Behind a motor's winding, wires must be kept in place and away from a spinning brake armature. Datum: axis and the stator's rear face; depths run rearward.

- The winding's twelve inner flanges end at 13 mm depth, at radius 58 to 60, with gaps of about 5.5 mm between them every 30°. Its outer flanges end at 17 mm, from radius 83.
- The armature is 102 mm across and spins between 22 and 27 mm depth. The brake's fixed body, equally wide, follows behind it.
- Jumpers 2.8 mm thick run round the axis on three circles, at radius 65, 71.5 and 78, and drop to coils midway between the gaps. Thinner leads, 1.4 mm to a sensor and 1.6 mm to the brake, run further back.
- A connector plug, 13 x 20 mm, is glued at radius 71.5, in line with a gap that no jumper crosses, seated at 24.5 mm depth. It has two 2.9 mm pegs, 13 mm apart radially.
- The piece is soaked in impregnating resin with the winding and runs hot, up to 155 °C.
- 6,000 a year are needed.

PPS with 40% glass stands the winding's heat and the resin bath, insulates, and can be moulded with all its combs in one shot.

The base is a wheel, 2.5 mm thick, with twelve spokes over the gaps between coils, so coil ends can rise between them. A collar and a rim stand on the winding's inner and outer flanges. Four short teeth enter the flange gaps and fix the angle.

Posts on eleven spokes form combs with 2.9 mm slots, which hold the 2.8 mm jumpers on circles 6.5 mm apart. The twelfth spoke is widened to 13 mm, with two holes for the plug's pegs.

Towards the brake, the wheel's bore and a round skirt stay at least 1.7 mm clear of the armature. The skirt reaches 11 mm past it over the fixed body and leaves a gap of 2.1 mm at its mouth, so a loose jumper can't get in. The thinner leads could, so they must be laid clear of its mouth. Walls are about 2 mm with 1° of draft along the axis.

CAD program (build123d, mm):

```python
"""Lead guard. z runs along the axis and points forward; the stator's rear face is at z = -92, so a depth d lies at z = -92 - d."""

import math
from build123d import *

STACK_FRONT = -36.5
SHEET = 0.5
STATOR_SHEETS = 111  # one more or less brings the pressed stack within 0.25 of its length
STACK = STATOR_SHEETS * SHEET
STACK_REAR = STACK_FRONT - STACK
SLOTS = 12
SLOT_PITCH = 360 / SLOTS
STATOR_BORE = 116
TOOTH_ROOT = 83
CAP_INNER_H = 13
CAP_OUTER_H = 17
PHASE_WIRE = 2.8
GUARD_FRONT, GUARD_T, GUARD_END = -114, 2.5, -130
GUARD_BACK = GUARD_FRONT - GUARD_T
GUARD_BORE, GUARD_WALL, GUARD_DRAFT = 106, 2, 1
SPOKE_W, GUARD_TOOTH_L = 5, 3
LANE_PITCH = 6.5
LANES = [65 + LANE_PITCH * k for k in range(3)]  # radii of the jumpers
COMB_T, COMB_H = 2, 4
WINDING_PLUG = (13, 20, 6.5)
WINDING_PEG = 3


def tan(degrees):
    return math.tan(math.radians(degrees))


def outline(corners, z=0):
    """A face at height z through corners (x, y) or (x, y, radius)."""
    points = [c[:2] for c in corners]
    clockwise = sum(a[0] * b[1] - a[1] * b[0] for a, b in zip(points, points[1:] + points[:1])) < 0
    with BuildSketch() as flat:
        Polygon(*(points[::-1] if clockwise else points), align=None)
        for radius in sorted({c[2] for c in corners if len(c) > 2}):
            spots = [c[:2] for c in corners if c[2:] == (radius,)]
            fillet([v for v in flat.vertices() if any(math.dist((v.X, v.Y), s) < 1e-4 for s in spots)], radius)
    return flat.sketch.face().moved(Pos(0, 0, z))


def drafted(corners, start, end, angle):
    """A prism through these corners at the height start, which narrows by the draft angle toward the height end."""
    way = 1 if end > start else -1
    with BuildPart() as prism:
        extrude(outline(corners, start), abs(end - start), dir=(0, 0, way))
        draft(prism.faces().sort_by(Axis.Z)[1:-1], Plane((0, 0, start), z_dir=(0, 0, way)), angle)
    return prism.part


def bar(start, end, width, radius):
    """The corners of a rib or boss that lies along x."""
    return [(start, -width / 2, radius), (end, -width / 2, radius), (end, width / 2, radius), (start, width / 2, radius)]


def section(corners):
    """Half a section through corners (r, z) or (r, z, radius), to revolve about z."""
    return Plane.XZ * outline(corners)


WINDING_PEGS = [(0, LANES[0]), (0, LANES[2])]


def guard_wall(inner, start, end):
    """Half the section of a round wall with this inner radius, which thins from the height start to its tip at the height end."""
    taper = abs(end - start) * tan(GUARD_DRAFT)
    return section([(inner - taper / 2, start), (inner + GUARD_WALL + taper / 2, start), (inner + GUARD_WALL - taper / 2, end), (inner + taper / 2, end)])


collar, rim, seat = STATOR_BORE / 2, TOOTH_ROOT + 0.2, STACK_REAR - CAP_INNER_H
middle, post = collar + GUARD_WALL / 2, LANE_PITCH - PHASE_WIRE - 0.1
with BuildPart() as guard:
    with BuildSketch(Plane.XY.offset(GUARD_BACK)) as wheel:
        Circle(rim + GUARD_WALL + 0.3)
        Circle(rim - 0.3, mode=Mode.SUBTRACT)
        with PolarLocations(0, SLOTS):
            Rectangle(rim, SPOKE_W, align=(Align.MIN, Align.CENTER))
        Rectangle(WINDING_PLUG[0], rim, align=(Align.CENTER, Align.MIN))
        Circle(collar + GUARD_WALL + 0.3)
        fillet(wheel.vertices().filter_by(lambda v: abs(v.Y) > 1e-3), 1)
        Circle(GUARD_BORE / 2 - 0.3, mode=Mode.SUBTRACT)
        with Locations(*WINDING_PEGS):
            Circle(WINDING_PEG / 2, mode=Mode.SUBTRACT)
    extrude(amount=GUARD_T)
    # Collar and rim stand on the winding cap's flanges; the skirt reaches over the armature onto the brake's body
    revolve(guard_wall(collar, GUARD_FRONT, seat), Axis.Z)
    revolve(guard_wall(rim, GUARD_FRONT, STACK_REAR - CAP_OUTER_H), Axis.Z)
    revolve(guard_wall(GUARD_BORE / 2, GUARD_BACK, GUARD_END), Axis.Z)
    with PolarLocations(0, 4):  # teeth between the cap's flanges clock it
        add(drafted(bar(middle - 0.7, middle + 0.7, SPOKE_W, 0.4), seat, seat + GUARD_TOOTH_L, GUARD_DRAFT))
    # A comb on each spoke but the plug's holds the jumpers
    with Locations(*[Rot(0, 0, SLOT_PITCH * k) * Pos(lane, 0) for k in range(SLOTS) if SLOT_PITCH * k != 90 for lane in (LANES[0] - LANE_PITCH, *LANES)]):
        add(drafted(bar((LANE_PITCH - post) / 2, (LANE_PITCH + post) / 2, COMB_T, 0.5), GUARD_BACK, GUARD_BACK - COMB_H, GUARD_DRAFT))

result = guard.part
```
